Front panel of a patrol robot's welded body, painted, out in the rain, 50 a year. In mm, with x from the centreline and z from the floor, it meets the deck at z = 950, 255 ahead of the front axle, and the chin at z = 580, 225 ahead, where two M6 screws come up from below at x = ±250, 19 behind the edge; both side panels stand at 45 degrees in plan, 530 apart at the top and 590 at the chin. It carries headlamps at x = ±184, z = 892 (M4, pitch 60, with a lead), rangers at x = ±184, z = 816 (two 10 mm eyes, pitch 33; M4 studs, pitch 80), a depth camera at z = 909 (view 96 x 30; studs, pitch 128), speakers at x = ±193, z = 699 (studs, pitch 88) and a camera box of 204 x 122 inside at z = 713.

Lamps, rangers and depth camera want an upright face, while the chin's edge lies 30 mm further back. I put a crease at z = 790: upright above it, leaning back 8 degrees below. A 32 mm lip folds inward at the bottom for the chin's screws. That makes one 1.5 mm DC01 blank with two bends, cut on the laser and welded to its neighbours along the edges.

The rangers, speakers and depth camera hang on studs pressed in flush from the front before welding, so paint hides them and no screw head lets rain in. Their holes are 4 mm. The lip has 8.7 mm holes for pressed-in M6 nuts, since nobody can hold a loose nut inside the closed nose.

Each speaker sounds through 37 holes of 3 mm within a 51 mm circle, which keep stones out. The depth camera's window has fully round ends.

The model, in CadQuery:

```python
"""Nose."""

import math
import cadquery as cq

SIDES = (1, -1)  # left, right
CLEAR = {3: 3.4, 4: 4.5, 5: 5.5, 6: 6.6, 8: 9, 10: 11, 12: 12.3}  # clearance holes
CLINCH = {4: (5.4, 7.9, 2), 5: (6.4, 8.7, 2), 6: (8.7, 11, 4), 8: (10.5, 12.7, 5.5)}  # hole, body, height
SEAM = 0.05  # each plate stands back this far from a welded corner


def sin(a):
    return math.sin(math.radians(a))


def cos(a):
    return math.cos(math.radians(a))


def tan(a):
    return math.tan(math.radians(a))


def pair(w, x=0, y=0):
    return [(x - w / 2, y), (x + w / 2, y)]


def ring(d, count, start=0):
    return [(d / 2 * cos(start + 360 * k / count), d / 2 * sin(start + 360 * k / count)) for k in range(count)]


BODY_T = 1.5
DECK_X, NOSE_X = 480, 265  # half widths
NOSE_Y = -255
DECK_Z, NOSE_TOP_Z, NOSE_CREASE_Z, NOSE_LOW_Z = 1012, 950, 790, 580
NOSE_RAKE = 30
LIP_W = 32
BEND_R = 2 * BODY_T  # outer radius of the folds


def stand_back(angle):
    """How far a square-cut edge stands back from a welded corner that turns by angle."""
    return BODY_T * tan(angle / 2) + SEAM


def bend(y, z, start, end, half_width):
    """A fold about the axis at y, z; its angles run from the front downward."""
    at = lambda radius, a: (y - radius * cos(a), z - radius * sin(a))
    inner, mid = BEND_R - BODY_T, (start + end) / 2
    return (
        cq.Workplane("YZ")
        .moveTo(*at(BEND_R, start))
        .threePointArc(at(BEND_R, mid), at(BEND_R, end))
        .lineTo(*at(inner, end))
        .threePointArc(at(inner, mid), at(inner, start))
        .close()
        .extrude(half_width, both=True)
    )


NOSE_LOW = (NOSE_X + NOSE_RAKE, NOSE_Y + NOSE_RAKE, NOSE_LOW_Z)
LAMP_HOLE = 10  # for a lamp's lead
HEADLAMP = (98, 66, 60)
HEADLAMP_AT = [(s * 184, 892) for s in SIDES]
DEPTH_AT, DEPTH_WINDOW = (0, 909), (96, 30)
SONAR_PITCH, SONAR_HOLE = 33, 10
SONAR_STUDS = 80
DEPTH_STUDS = 128
SPEAKER_STUDS = 88
NOSE_SONAR_AT = [(s * 184, 816) for s in SIDES]
GRILLE = [(0, 0), *ring(16, 6), *ring(32, 12), *ring(48, 18)]
RECESS = (204, 122)
CHIN_SCREWS = [(x, NOSE_LOW[1] + 19) for x in (-250, 250)]

# The folds at the crease and at the lip
DROP = NOSE_CREASE_Z - NOSE_LOW_Z
SLOPE_L = math.hypot(NOSE_RAKE, DROP)
SLOPE_ANGLE = math.degrees(math.atan2(NOSE_RAKE, DROP))
CREASE_BACK = BEND_R * tan(SLOPE_ANGLE / 2)
LIP_BACK = BEND_R * tan((90 - SLOPE_ANGLE) / 2)

# The upright front, welded to the deck and the cheeks
front_x = NOSE_X - stand_back(45)
front_top = NOSE_TOP_Z - stand_back(90 - math.degrees(math.atan2(DECK_Z - NOSE_TOP_Z, DECK_X - NOSE_X)))
front_low = NOSE_CREASE_Z + CREASE_BACK
front = (
    cq.Workplane("XZ", origin=(0, NOSE_Y, 0))
    .moveTo(0, (front_top + front_low) / 2)
    .rect(2 * front_x, front_top - front_low)
    .extrude(-BODY_T)
    .pushPoints([q for at in HEADLAMP_AT for q in pair(HEADLAMP[2], *at)])
    .circle(CLEAR[4] / 2)
    .cutBlind(-BODY_T)
    .pushPoints(HEADLAMP_AT)
    .circle(LAMP_HOLE / 2)
    .cutBlind(-BODY_T)
    .pushPoints([DEPTH_AT])
    .slot2D(*DEPTH_WINDOW)
    .cutBlind(-BODY_T)
    .pushPoints(pair(DEPTH_STUDS, *DEPTH_AT) + [q for at in NOSE_SONAR_AT for q in pair(SONAR_STUDS, *at)])
    .circle(4 / 2)
    .cutBlind(-BODY_T)
    .pushPoints([q for at in NOSE_SONAR_AT for q in pair(SONAR_PITCH, *at)])
    .circle(SONAR_HOLE / 2)
    .cutBlind(-BODY_T)
)

# The raked panel below the crease
slope = cq.Plane(origin=(0, NOSE_Y, NOSE_CREASE_Z), xDir=(1, 0, 0), normal=(0, -DROP, -NOSE_RAKE))
slope_back = stand_back(math.degrees(math.acos(cos(SLOPE_ANGLE) * cos(45))))


def slope_x(s):
    """Half width of the raked panel at a distance s below the crease."""
    return NOSE_X + NOSE_RAKE * s / SLOPE_L - slope_back * math.hypot(NOSE_RAKE, SLOPE_L) / SLOPE_L


slope_top, slope_low = CREASE_BACK, SLOPE_L - LIP_BACK
speaker = slope.toLocalCoords(cq.Vector(193, -242, 699))
SPEAKER_AT = [(s * speaker.x, speaker.y) for s in SIDES]
RECESS_AT = slope.toLocalCoords(cq.Vector(0, -244, 713))
recess = (
    cq.Workplane(slope)
    .center(RECESS_AT.x, RECESS_AT.y)
    .rect(*RECESS)
    .extrude(-BODY_T)
    .edges(cq.selectors.ParallelDirSelector(slope.zDir))
    .fillet(3)
)
panel = (
    cq.Workplane(slope)
    .polyline([
        (-slope_x(slope_low), -slope_low),
        (slope_x(slope_low), -slope_low),
        (slope_x(slope_top), -slope_top),
        (-slope_x(slope_top), -slope_top),
    ])
    .close()
    .extrude(-BODY_T)
    .pushPoints([q for at in SPEAKER_AT for q in pair(SPEAKER_STUDS, *at)])
    .circle(4 / 2)
    .cutBlind(-BODY_T)
    .pushPoints([(x + u, y + v) for x, y in SPEAKER_AT for u, v in GRILLE])
    .circle(3 / 2)
    .cutBlind(-BODY_T)
    .cut(recess)
)

# The lip under the chin
lip_front, lip_rear = NOSE_LOW[1] + LIP_BACK, NOSE_LOW[1] + LIP_W
lip = (
    cq.Workplane("XY", origin=(0, 0, NOSE_LOW_Z))
    .moveTo(0, (lip_front + lip_rear) / 2)
    .rect(2 * NOSE_LOW[0], lip_rear - lip_front)
    .extrude(BODY_T)
    .pushPoints(CHIN_SCREWS)
    .circle(CLINCH[6][0] / 2)
    .cutBlind(BODY_T)
)

crease_bend = bend(NOSE_Y + BEND_R, front_low, 0, SLOPE_ANGLE, min(front_x, slope_x(slope_top)))
lip_bend = bend(lip_front, NOSE_LOW_Z + BEND_R, SLOPE_ANGLE, 90, slope_x(slope_low))

result = front.union(crease_bend).union(panel).union(lip_bend).union(lip)
```
